Under the front right and rear left motors of a quadcopter, a foot has to carry the landing and shield the arm's tip. Measured from the motor's axis and the arm's underside, x outward, the arm is 5 mm thick, 24 mm wide at x 5 and pointed, ending at x 20.5. The ground is 12 mm below.

Four M3 motor screws pass up through slots at 45 degrees to the arm, 8 to 9.5 mm from the axis, with heads 5.7 mm across. The arm has a 7 mm shaft hole. The motor's shaft end, up to 5.5 mm across, reaches 5 mm below the arm's underside and must stay free. The flight direction is 48 degrees from the arm at the front and 55 at the rear, and the frame slides along the ground that way. It must stay on before the motors are fitted. 1,000 a year.

A foot that is hit and dragged should be tough and elastic, so it is moulded in TPU. It is a cup, 0.4 mm undersize across the arm's pad, and grips by its own stretch. A thin sleeve pushed into the shaft hole helps a little to hold it and leaves a room 6 mm across and 6 mm deep below the arm for the shaft. Inside the arm the hole squeezes the sleeve, so it is only 0.1 mm oversize: 7.1 mm outside with a 6 mm bore, which leaves about 5.9 mm once fitted. A sleeve 7.4 mm outside with a 5.8 mm bore would grip harder, but the 7 mm hole would squeeze its bore to about 5.4 mm, and a 5.5 mm shaft end would rub.

About 2.8 mm of TPU covers the arm's tip. The rim stops 0.6 mm below the arm's top, clear of the motor.

Underneath, a keel runs 44 degrees from the arm, within 11 degrees of the flight direction at either corner, so that it can slide. A heel lengthens it inboard and slopes up from the ground. The outboard end leads at the front. Upright down to the ground it would dig in, and so would the edges of the screw pocket that cuts through the keel from 4.9 to 12.6 mm off the axis. So this end is bevelled too, rising outboard along the keel at 25 degrees from 3 mm off the axis, which lifts the pocket's edges 0.9 to 4.5 mm off the ground.

The two outer motor screws clamp a 2 mm seat for flight; the two inner ones bear on the arm itself. Hollows against the arm save mass.

CAD program (CadQuery, mm):

```python
"""Guard A. Front right and rear left."""

import math
import cadquery as cq

ARM_T = 5
FOOT_H = 12
PLAY, SQUEEZE, DRAFT = 0.2, 0.2, 1  # of the TPU fittings: room at a loose face, how much a seat is undersize, degrees on outer walls
M3_CLEAR = 3.2
HEAD_ROOM, M3_MOULDED = 6.2, M3_CLEAR + PLAY
FRONT_NECK = (-17.5, 7.3, 14)
PAD = [(-9.5, 13, 3), (-4.5, 13.2, 3), (-0.5, 10.2, 3), (5.5, 12.6, 4), (22.5, 0, 3)]  # one pad and one guard for front and rear
MOTOR_PATTERNS = (16, 19)  # short slots take the 16 and 19 mm motor patterns, measured between opposite holes
SHAFT_HOLE_D = 7
GUARD_RIM = [(-1, 13.6, 1.5), (6, 15.5, 6), (26.6, 0, 5.4)]
GUARD_HEEL = [(2, 12.5, 0), (-8, 12.5, 3), (-12, 6.5, 3), (-1, -6, 0), (2, -6, 0)]
GUARD_RIM_H, GUARD_EDGE = 4.4, 0.6
GUARD_SQUEEZE, SLEEVE_SQUEEZE = 2 * SQUEEZE, 0.1  # across its rim; across its sleeve, less, to keep the bore open for the shaft
KEEL_ANGLE, KEEL_W, KEEL_RISE_OUT, KEEL_RISE_IN = -44, 4, 25, 35
KEEL_BEVELS = [(95, 1, 30), (205, 2, 42), (KEEL_ANGLE, 3, 25)]  # two on the heel, one on the outboard end: the way each faces, where it starts, how steeply it rises
GUARD_SEAT_T = 2  # under the two outer motor screws, M3x10; the two inner ones, M3x8, bear on the arm itself
GUARD_HOLLOWS = [[(4.5, 0, 0.8), (11.5, -3.3, 1), (11.5, -7, 0.8), (21, 0, 0.8), (11.5, 7, 0.8), (11.5, 3.3, 1)], [(0, 3.5, 0.8), (2, 9.8, 0.8), (-2, 9.8, 0.8)]]
GUARD_HOLLOW_DEPTH = 4.5
SLEEVE_RISE, SHAFT_ROOM_D, SHAFT_ROOM_DEPTH = 3.5, 6, 6  # a thin sleeve lines the shaft hole, round the motor's shaft end and clip; the hole squeezes its bore to about 5.9


def outline(corners):
    """A face through the corners, each rounded by its radius."""
    points = [(x, y) for x, y, _ in corners]
    sketch = cq.Sketch().polygon(points + points[:1])
    for x, y, radius in corners:
        if radius:
            sketch = sketch.vertices(cq.selectors.NearestToPointSelector((x, y, 0))).fillet(radius).reset()
    return sketch


def both_sides(half):
    """The corners of an outline that is symmetric about the arm's axis."""
    return half + [(x, -y, radius) for x, y, radius in reversed(half) if y]


def motor_slots(width, first=45, count=4, top=0):
    """Cutters for the motor screws, a quarter turn apart, from the top down."""
    near, far = MOTOR_PATTERNS
    return (
        cq.Workplane("XY", origin=(0, 0, top))
        .polarArray((near + far) / 4, first, 90, count, fill=False)
        .slot2D((far - near) / 2 + width, width)
        .extrude(-FOOT_H)
    )


def on_keel(body, angle):
    """Turn a cutter about the motor's axis and lower it to the foot."""
    return body.rotate((0, 0, 0), (0, 0, 1), angle).translate((0, 0, -FOOT_H))


pad, rim = outline(both_sides([(*FRONT_NECK[:2], 0), *PAD])), outline(both_sides(GUARD_RIM)[::-1])
span = 2 * PAD[-1][0]
outboard, inboard = [span * math.tan(math.radians(rise)) for rise in (KEEL_RISE_OUT, KEEL_RISE_IN)]
keel = outline([(-KEEL_W / 2 - span, inboard, 0), (-KEEL_W / 2, 0, 3), (KEEL_W / 2, 0, 3), (KEEL_W / 2 + span, outboard, 0)])

part = (
    cq.Workplane("XY")
    .placeSketch(rim)
    .extrude(GUARD_RIM_H, taper=DRAFT)
    .faces(">Z")
    .edges()
    .chamfer(GUARD_EDGE)
)
for plan in (rim, outline(GUARD_HEEL)):
    part = part.union(cq.Workplane("XY").placeSketch(plan).extrude(-FOOT_H, taper=DRAFT))

seat = pad.wires().offset(-GUARD_SQUEEZE / 2, mode="i").reset()
part = part.cut(cq.Workplane("XY").placeSketch(seat).extrude(ARM_T))

part = part.intersect(on_keel(cq.Workplane("YZ").placeSketch(keel).extrude(span, both=True), KEEL_ANGLE))
for facing, start, rise in KEEL_BEVELS:
    wedge = (
        cq.Workplane("XZ")
        .polyline([(start, 0), (start + span, 0), (start + span, span * math.tan(math.radians(rise)))])
        .close()
        .extrude(span, both=True)
    )
    part = part.cut(on_keel(wedge, facing))

part = part.union(cq.Workplane("XY").circle((SHAFT_HOLE_D + SLEEVE_SQUEEZE) / 2).extrude(SLEEVE_RISE))
part = part.cut(
    cq.Workplane("XY", origin=(0, 0, SLEEVE_RISE))
    .circle(SHAFT_ROOM_D / 2)
    .extrude(-(SLEEVE_RISE + SHAFT_ROOM_DEPTH))
)
for hollow in GUARD_HOLLOWS:
    part = part.cut(cq.Workplane("XY").placeSketch(outline(hollow)).extrude(-GUARD_HOLLOW_DEPTH, taper=DRAFT))

part = (
    part.cut(motor_slots(M3_MOULDED))
    .cut(motor_slots(HEAD_ROOM, first=-45, count=2, top=-GUARD_SEAT_T))
    .cut(motor_slots(HEAD_ROOM, first=135, count=1))
)

result = part
```
